- Job: the underside of a small aircraft's removable port wing panel. It gives the wing its shape and carries part of its bending.
- Datum: leading edge at the root; x outboard, y aft.
- Outline: 410 mm long, chord 208 mm at the root and 96 mm at the tip, leading edge swept 28°. The section is given, 11% thick.
- It meets the upper skin at the leading and trailing edges, and lies on a spar, ribs and webs. At x = 92 the clear widths behind the spar are about 25 mm.
- A control surface takes the rear quarter of the chord from x = 190 to the tip.
- A servo, 25 x 33 mm in plan, must pass in and out from below at x = 224, y = 193, turned 19°.
- Load: 2,000 N·mm of bending at x = 92, where the wing is 18 mm deep.
- Mass: 35 g at most.
- 150 a year, with little money for tools.

The mass limit and the small tooling budget point to thin sheet formed over one simple tool. I choose ABS with a 0.5 mm wall. The area is about 52,000 mm², so the skin weighs 52,000 x 0.5 x 0.00105 = 27 g.

Over half the chord at x = 92, the bending gives 2,000 / (18 x 0.5 x 87) = 2.6 MPa, far below what ABS takes. The webs keep the sheet from buckling when the load reverses.

The skin ends at the parting plane along both edges, so it has no undercut and lifts straight off the tool. After forming, the edge, the control surface's recess and the servo opening are trimmed. The opening is 31 x 39 mm, which leaves about 3 mm round the servo, and its 3 mm corners suit a router bit.

CAD program (FreeCAD, mm):

```python
"""Port lower skin.

x runs outboard from the aircraft's centre line, y aft from its nose, z up from the parting plane.
The brief's datum, the leading edge at the root, lies at x = 158, y = 156.5.
"""

import math

import FreeCAD as App
import Part
from FreeCAD import Vector

ROOT_X, TIP_X = 158, 568  # panel seam; start of the winglet
ROOT_LE = 156.5
LE_SWEEP = 28
TE_SWEEP = 16
TE_CURVE = [(0, 430), (20, 415), (40, 402), (60, 392), (100, 378), (140, 368), (165, 364), (185, 363.5), (205, 367), (230, 374)]
THICKNESS, BLUNTNESS, CAMBER, REFLEX_AT = 0.11, 0.35, 0.38, 0.9  # reflexed wing section
SKIN = 0.5
GLUE_LINE, RIM_GAP, SEAM = 0.1, 0.08, 0.25  # each skin's distance from what is bonded on it, from the parting plane and from the panel seam
WALL = 0.8  # printed shells
ROUTER_R = 3  # inside corner of the servo bay in a trimmed skin
PANEL_STATIONS = [ROOT_X + SEAM, 168, 179, 191, 205, 222, 245, 275, 310, 355, 410, 465, 520, TIP_X - GLUE_LINE]
HINGE_AT = 0.75  # of the chord
ELEVON_X = 348
HINGE_GAP = 0.45
TAPE = 0.5
HORN_X = 369
HORN_AFT = 7
HORN_PIN_AHEAD = 5
HORN_PIN_UP = 14.5
LINK_LONG = 41
SERVO_BAY, SERVO_BAY_AT = (31, 39), (3.5, 6)  # size; outboard of the horn's line and aft of the servo's axis


def tan(degrees):
    return math.tan(math.radians(degrees))


def steps(a, b, count):
    return [a + (b - a) * k / count for k in range(count + 1)]


def faired(points):
    """The curve of a batten through the points, as a function."""
    xs, ys = zip(*points)
    h, bend = [b - a for a, b in zip(xs, xs[1:])], [0.0] * len(xs)
    for _ in range(50):
        for i in range(1, len(h)):
            kink = (ys[i + 1] - ys[i]) / h[i] - (ys[i] - ys[i - 1]) / h[i - 1]
            bend[i] = (6 * kink - h[i - 1] * bend[i - 1] - h[i] * bend[i + 1]) / (2 * (h[i - 1] + h[i]))

    def at(x):
        i = min(max(sum(start <= x for start in xs) - 1, 0), len(h) - 1)
        b = (x - xs[i]) / h[i]
        a = 1 - b
        return a * ys[i] + b * ys[i + 1] + ((a**3 - a) * bend[i] + (b**3 - b) * bend[i + 1]) * h[i] ** 2 / 6

    return at


te_curve = faired([*TE_CURVE, *[(TE_CURVE[-1][0] + run, TE_CURVE[-1][1] + run * tan(TE_SWEEP)) for run in range(30, 420, 30)]])


def wing_le(x):
    return ROOT_LE + (x - ROOT_X) * tan(LE_SWEEP)


def foil_squared(s, chord):
    """Square of the wing's half thickness at the share s of its chord; negative ahead of it."""
    rest = 1 - min(max(s, 0), 1)
    return s * (1.3 * THICKNESS * chord * rest * (1 + BLUNTNESS * rest**6)) ** 2


def foil_bias(s):
    """The share by which camber raises the upper skin and flattens the lower."""
    return CAMBER * math.tanh(3 * math.sqrt(s)) * (1 - (s / REFLEX_AT) ** 4)


def height(x, y, side):
    """Distance of the outside from the parting plane."""
    chord = te_curve(x) - wing_le(x)
    s = min(max((y - wing_le(x)) / chord, 0), 1)
    return RIM_GAP + math.sqrt(foil_squared(s, chord)) * (1 + side * foil_bias(s)) + SKIN * s * s


def normal(x, y, side, e=1e-4):
    rise_x, rise_y = height(x + e, y, side) - height(x - e, y, side), height(x, y + e, side) - height(x, y - e, side)
    return Vector(-rise_x, -rise_y, side * 2 * e).normalize()


def level(x, y, side=1, inset=0.0):
    """z of the face that lies inset under the outside."""
    return side * (height(x, y, side) - inset / abs(normal(x, y, side).z))


def curve(points):
    spline = Part.BSplineCurve()
    spline.interpolate(Points=points, Parameters=[float(k) for k in range(len(points))])
    return spline.toShape()


def band(first, second):
    """The flat outline between two curves."""
    return Part.Wire([
        curve(first),
        Part.makeLine(first[-1], second[-1]),
        curve(second[::-1]),
        Part.makeLine(second[0], first[0]),
    ])


def chord_shares(count):
    """Stations from leading to trailing edge, closest round the nose."""
    return [(1 - math.cos(t)) / (1 - math.cos(0.85 * math.pi)) for t in steps(0, 0.85 * math.pi, count)]


def skin_lines(x, side, count):
    """Outer and inner line of a skin at the station x."""
    outer, inner = [], []
    le, te = wing_le(x), te_curve(x)
    for s in chord_shares(count):
        y = le + s * (te - le)
        n = normal(x, min(max(y, le + 1e-6), te - 1e-3), side, 1e-7 if s == 0 else 1e-4)
        n = Vector(0, n.y, n.z if s > 0 else 0)
        outer.append(Vector(x, y, level(x, y, side) if s > 0 else side * RIM_GAP))
        inner.append(outer[-1] - n * (SKIN / n.Length**2))
    return outer, inner


def hinge_point(x):
    """On the elevon's hinge, in the middle of the hinge strip."""
    y = wing_le(x) + HINGE_AT * (te_curve(x) - wing_le(x))
    return Vector(x, y, level(x, y, 1, WALL + TAPE / 2))


HINGE_LINE = (hinge_point(TIP_X) - hinge_point(ELEVON_X)).normalize()
HINGE_SWEEP = math.degrees(math.atan2(HINGE_LINE.y, HINGE_LINE.x))
ELEVON_UP = normal(HORN_X, hinge_point(HORN_X).y, 1)
HINGE_UP = (ELEVON_UP - HINGE_LINE * ELEVON_UP.dot(HINGE_LINE)).normalize()
HINGE_AFT = HINGE_UP.cross(HINGE_LINE)
HORN_PIN = hinge_point(HORN_X) + HINGE_AFT * (HORN_AFT - HORN_PIN_AHEAD) + HINGE_UP * HORN_PIN_UP
FORWARD = HINGE_LINE.cross(Vector(0, 0, 1)).normalize()
SERVO_AT = HORN_PIN + FORWARD * LINK_LONG
SERVO_PLAN = App.Placement(Vector(SERVO_AT.x, SERVO_AT.y, 0), App.Rotation(Vector(0, 0, 1), HINGE_SWEEP))


def elevon_cutout():
    ends = [hinge_point(x) - Vector(0, HINGE_GAP, 0) for x in (ELEVON_X, TIP_X + 20)]
    corners = [(p.x, p.y) for p in ends] + [(TIP_X + 20, 520), (ELEVON_X, 520)]
    outline = Part.makePolygon([Vector(x, y, -30) for x, y in corners + corners[:1]])
    block = Part.Face(outline).extrude(Vector(0, 0, 60))
    # the upright edge at the inboard end of the hinge
    return block.makeFillet(1.1, [min(block.Edges, key=lambda e: e.CenterOfMass.y)])


def servo_bay():
    long, wide = SERVO_BAY
    block = Part.makeBox(long, wide, 60, Vector(SERVO_BAY_AT[0] - long / 2, SERVO_BAY_AT[1] - wide / 2, -30))
    block = block.makeFillet(ROUTER_R, [e for e in block.Edges if abs(e.Length - 60) < 1e-6])
    return block.transformed(SERVO_PLAN.toMatrix())


def wing_skin(side):
    skin = Part.makeLoft([band(*skin_lines(x, side, 24)) for x in PANEL_STATIONS], True, False, False, 8)
    return skin.cut(elevon_cutout()).cut(servo_bay())


result = wing_skin(-1)
Part.show(result)
```
